- What it does: holds the aileron servo inside a drone's right wing and frames the service opening below it.
- Datum: the servo's output axis, which runs along the aileron's hinge, 9.2 above the wing's outer lower surface and at mid-height of the servo's case and lugs; x outboard, y aft.
- Servo: 30 × 30 × 10 case, from x −35 to −5 and y −6 to 24. Two lugs, 2 thick, at (−20, 27.5) and (−38.5, 9), for 2.2 mm tapping screws from below.
- Its plug: 8 wide, 7 long, on the inboard side at y 18. It must not shake off, and must come out with the servo.
- Opening's cover: 58 × 54 × 1, centred at (−18, 10), with four 2.2 mm tapping screws on 51 × 47.
- Space between the skins: about 18. The frame is bonded to the lower one.
- Load: 50 N along the control rod when the servo stalls.
- Quantity: 100 a year.

The brief combines a curved skin, a flat cover seat and a servo mount in 18 mm of height. Sintered PA12 does this as one piece, with its faces trimmed to the wing's curve.

A rim 66 × 60 mm is bonded round the opening. The cover's seat is sunk 1.6 mm from the outer surface, so a 1 mm cover and part of its screw heads lie below the skin line. Four bosses, 5.6 mm across, give the cover screws depth that the thin rim lacks.

An L-shaped wall stands along two sides of the servo, where its lugs are. The lugs seat against it from below and the screws run in 1.7 mm pilot holes. The pocket leaves 0.3 mm on three sides of the case and 10.5 mm outboard, for the servo's arm, so the servo drops out once its rod, the cover and its own two screws are off.

A gap 9 mm wide lets the plug travel with the servo. A 4 mm block stands 0.3 mm behind the fitted plug, which keeps it from working loose in vibration.

CAD program (CadQuery, mm):

```python
"""Right servo frame, mirrored from the left one.

The origin is the leading edge of the wing's root: outboard is -x, y is aft and z is up.
The brief's datum lies at about (-673, 36.6, 3.7), and its x runs along the hinge, 6.7 degrees forward of straight outboard.
"""

import math
import cadquery as cq

PLAY = 0.3  # round the servo's case, and behind its plug
PILOT_TAPPING = 1.7
SKIN_GLUE = 0.18  # bond line on the free side of formed sheet
SWEEP = -2.8
ROOT_CHORD, TIP_CHORD, PANEL = 224, 128, 1050
THICK, CAMBER, EDGE = 0.13, 0.03, 0.7  # section; half thickness of the trailing edge
SKIN = 1.08  # formed from 1.2 sheet
COVER_SEAT = 1.6
AILERON_FROM = 565
HINGE_SHARE = 0.75
AILERON_HORN = 115
SERVO_L = 30
SERVO_AXIS = 6
SERVO_FACE = -5
SERVO_LUG = 3.5
SERVO_LEAD_Y = 18
SERVO_PLUG_W, SERVO_PLUG_H, SERVO_PLUG_L, KEEPER = 8, 2.8, 7, 4  # on pins in the servo's side; a keeper behind it stops it shaking off
ROD_L = 52
BALL_X = 1.5
SERVO_COVER = (-18, -42, 58, 54)  # middle and sizes, about the aileron's horn


def slab(x, y, z):
    return cq.Workplane().box(x[1] - x[0], y[1] - y[0], z[1] - z[0], centered=False).translate((x[0], y[0], z[0]))


def placed(body, place):
    return cq.Workplane(obj=body.val().moved(place))


def ordinate(share, side, depth):
    """Height of the upper (side 1) or lower (-1) surface of a NACA four-digit section at a share of its chord."""
    half = 5 * THICK * (0.2969 * math.sqrt(share) - 0.126 * share - 0.3516 * share ** 2 + 0.2843 * share ** 3 - 0.1036 * share ** 4)
    return depth * (4 * CAMBER * share * (1 - share) + side * half) + side * EDGE * share


def surface(lead, trail, depth, side, wall=0, last=1, count=16):
    """Points y, z of one surface, from the leading edge to the last share of the chord, wall inside it."""
    at = lambda share: cq.Vector(lead + (trail - lead) * share, ordinate(share, side, depth), 0)
    points = [(lead + wall, 0)]
    for k in range(1, count + 1):
        share = last * (1 - math.cos(k * math.pi / 2 / count))
        way = (at(share * 1.001) - at(share * 0.999)).normalized()
        points.append((at(share).x + side * wall * way.y, at(share).y - side * wall * way.x))
    return points


def foil(x, lead, trail, depth, wall=0, last=1):
    """The closed section of a wing or tail at x."""
    upper, lower = (surface(lead, trail, depth, side, wall, last) for side in (1, -1))
    points = [cq.Vector(x, y, z) for y, z in upper[::-1] + lower[1:]]
    return cq.Wire.assembleEdges([
        cq.Edge.makeSpline(points, parameters=list(range(len(points)))),
        cq.Edge.makeLine(points[-1], points[0]),
    ])


def wing_edges(x):
    """Leading edge, trailing edge and chord of the wing at x."""
    lead, chord = x * math.tan(math.radians(SWEEP)), ROOT_CHORD + (TIP_CHORD - ROOT_CHORD) * x / PANEL
    return lead, lead + chord, chord


def wing_point(x, share, side=0):
    """A point on the upper (side 1) or lower (-1) surface, or midway between them (0)."""
    lead, _, chord = wing_edges(x)
    return cq.Vector(x, lead + share * chord, (ordinate(share, 1, chord) * (1 + side) + ordinate(share, -1, chord) * (1 - side)) / 2)


def wing_at(x, y, side=0):
    lead, _, chord = wing_edges(x)
    return wing_point(x, (y - lead) / chord, side)


def wing_core():
    """The room between the skins, less the bond line."""
    return cq.Solid.makeLoft([foil(x, *wing_edges(x), SKIN + SKIN_GLUE, 0.86) for x in (-20, PANEL + 20)], True)


def under_wing(x, y, turn=0):
    """A frame on the wing's lower surface, with z into the wing."""
    up = (wing_at(x + 20, y, -1) - wing_at(x - 20, y, -1)).cross(wing_at(x, y + 20, -1) - wing_at(x, y - 20, -1)).normalized()
    plane = cq.Plane(wing_at(x, y, -1), cq.Vector(0, 1, 0).cross(up), up)
    return cq.Location(plane) * cq.Location((0, 0, 0), (0, 0, 1), turn)


HINGE_WAY = (wing_point(PANEL, HINGE_SHARE) - wing_point(0, HINGE_SHARE)).normalized()
HINGE = cq.Location(cq.Plane(wing_point(AILERON_FROM, HINGE_SHARE), HINGE_WAY, HINGE_WAY.cross(cq.Vector(0, 1, 0))))  # x along the aileron's wire
HINGE_SKEW = math.degrees(math.atan2(HINGE_WAY.y, HINGE_WAY.x))
AILERON_LINK = HINGE * cq.Location((AILERON_HORN, 0, 0))
WING_SERVO = AILERON_LINK * cq.Location((0, -ROD_L, 0))
SERVO_LUGS = [(SERVO_FACE - SERVO_L / 2, SERVO_L - SERVO_AXIS + SERVO_LUG), (SERVO_FACE - SERVO_L - SERVO_LUG, SERVO_L / 2 - SERVO_AXIS)]
SERVO_PLUG = (SERVO_FACE - SERVO_L, SERVO_LEAD_Y)
PLUG_KEEPER = (SERVO_PLUG[0] - SERVO_PLUG_L - PLAY - KEEPER / 2, SERVO_PLUG[1] + SERVO_PLUG_W / 2, 0)
SERVO_HATCH = under_wing(*(AILERON_LINK * cq.Location((SERVO_COVER[0], SERVO_COVER[1], 0))).toTuple()[0][:2], HINGE_SKEW)
SERVO_HATCH_SCREWS = (SERVO_COVER[2] - 7, SERVO_COVER[3] - 7, 2, 2)


def make_left_servo_frame():
    seat = (
        cq.Workplane()
        .box(SERVO_COVER[2] + 8, SERVO_COVER[3] + 6, 3.4, centered=(True, True, False))
        .union(cq.Workplane().rarray(*SERVO_HATCH_SCREWS).circle(2.8).extrude(7.5))
    )
    # a wall round two sides of the servo carries its lugs
    wall = slab((SERVO_FACE - SERVO_L - 7, SERVO_FACE - 8), (0, SERVO_L - SERVO_AXIS + 7), (-20, 20))
    frame = placed(seat, SERVO_HATCH).union(placed(wall, WING_SERVO)).intersect(cq.Workplane(obj=wing_core()))

    cover = (
        cq.Workplane()
        .workplane(offset=COVER_SEAT)
        .rect(SERVO_COVER[2] + 1, SERVO_COVER[3] + 1)
        .extrude(-5)
        .edges("|Z")
        .fillet(4)
        .union(cq.Workplane().rarray(*SERVO_HATCH_SCREWS).circle(PILOT_TAPPING / 2).extrude(9))
    )
    plug_x, plug_y = SERVO_PLUG
    servo = (
        slab((SERVO_FACE - SERVO_L - PLAY, BALL_X + 4), (-SERVO_AXIS - PLAY, SERVO_L - SERVO_AXIS + PLAY), (-20, 20))
        .union(slab(
            (plug_x - SERVO_PLUG_L - 2, plug_x + SERVO_PLUG_L + 2),
            (plug_y - (SERVO_PLUG_W + 1) / 2, plug_y + (SERVO_PLUG_W + 1) / 2),
            (SERVO_PLUG_H - 20, SERVO_PLUG_H),
        ))  # the servo comes out with its plug on
        .union(cq.Workplane().pushPoints(SERVO_LUGS).circle(PILOT_TAPPING / 2).extrude(15, both=True))
        .union(cq.Workplane().workplane(offset=1).pushPoints(SERVO_LUGS).rect(7, 7).extrude(-20))
    )
    frame = frame.cut(placed(cover, SERVO_HATCH)).cut(placed(servo, WING_SERVO))

    keeper = (
        cq.Workplane()
        .box(KEEPER, KEEPER, KEEPER)
        .union(cq.Workplane().box(2 * KEEPER, KEEPER, KEEPER).translate((KEEPER / 2, KEEPER / 2 + 1, 0)))
        .translate(PLUG_KEEPER)
    )
    return frame.union(placed(keeper, WING_SERVO))


left = make_left_servo_frame()

result = left.mirror("YZ")
```
